Through the hollow elbow of a robot arm stands a steel post whose top pulley must not turn; the wanted part holds the post's foot to the lower link, across a 61 mm hole, against a working belt pull of up to 70 N at 17.2 mm radius. Measured from the link's underside, on the elbow axis, the link has four M3 threads, 5 mm to either side along the arm and 34.5 mm across it; the post has a 14 mm shank that ends 0.4 mm up, a 9.96 mm foot below that, and a journal 57 mm up that runs in a bearing and so fixes the post's place. Screw heads of a turning pulley pass 0.85 mm above the link's underside, a tray's floor lies 4.5 mm below it and the tray's wall at 40 mm radius; the space is sealed, and 400 parts are needed yearly.

Holding the post still takes at most 70 × 0.0172 = 1.2 N m, which is little. What decides the shape is height and squareness.

The bridge is a flat bar of 304, 78 × 22 × 4 mm, laser cut, with the post welded into a 10 mm hole. Rounded corners keep it inside the tray's wall.

Welding warps it, so its two seats are ground afterwards, in one set-up with the post's journal. An error of 0.1 mm over the 69 mm between the screws would push the journal 0.1 × 57 / 69 = 0.08 mm aside. The seats lie 0.4 mm below a 15 mm land in the middle, so the grinding stays clear of the 14 mm shank.

The M3 screws have 3.4 mm holes. The bridge can float 0.2 mm each way until the bearing has centred the post, and is tightened only then.

Below, 0.9 mm is left to the tray. Button heads are 1.65 mm high and would touch it, so they are sunk by 1.2 mm and clear it by 0.45 mm.

The model, in CadQuery:

```python
"""Elbow bridge. Holds the post fast to the lower link. Its seat is ground with the journal after welding; it floats on its screws until the bearing has centred it. z = 0 is the bridge's underside, 3.6 mm below the link's; x runs along the arm."""

import cadquery as cq

CLEARANCE = {2: 2.4, 2.5: 2.9, 3: 3.4, 4: 4.5, 5: 5.5, 6: 6.6}
COUNTERBORE = {3: 6.5, 4: 8, 5: 10, 6: 11}
POST_FOOT_D = 10
BRIDGE = (22, 78)
BRIDGE_T = 4
BRIDGE_SKIM, BRIDGE_LAND, BRIDGE_SCREW_SUNK = 0.4, 15, 1.2  # its seat is ground so far below the land that the post stands on

BRIDGE_HOLES = (10, 69)
BRIDGE_SEATS = [(0, side * (BRIDGE_LAND + BRIDGE[1]) / 2) for side in (-1, 1)]

bridge = (
    cq.Workplane("XY")
    .box(*BRIDGE, BRIDGE_T, centered=(True, True, False))
    .edges("|Z")
    .fillet(5)
    .faces(">Z")
    .workplane(origin=(0, 0, 0))
    .pushPoints(BRIDGE_SEATS)
    .rect(*BRIDGE)
    .cutBlind(-BRIDGE_SKIM)
    .faces("<Z")
    .workplane(origin=(0, 0, 0))
    .hole(POST_FOOT_D)
    .faces("<Z")
    .workplane(origin=(0, 0, 0))
    .rarray(*BRIDGE_HOLES, 2, 2)
    .cboreHole(CLEARANCE[3], COUNTERBORE[3], BRIDGE_SCREW_SUNK)
)

result = bridge
```
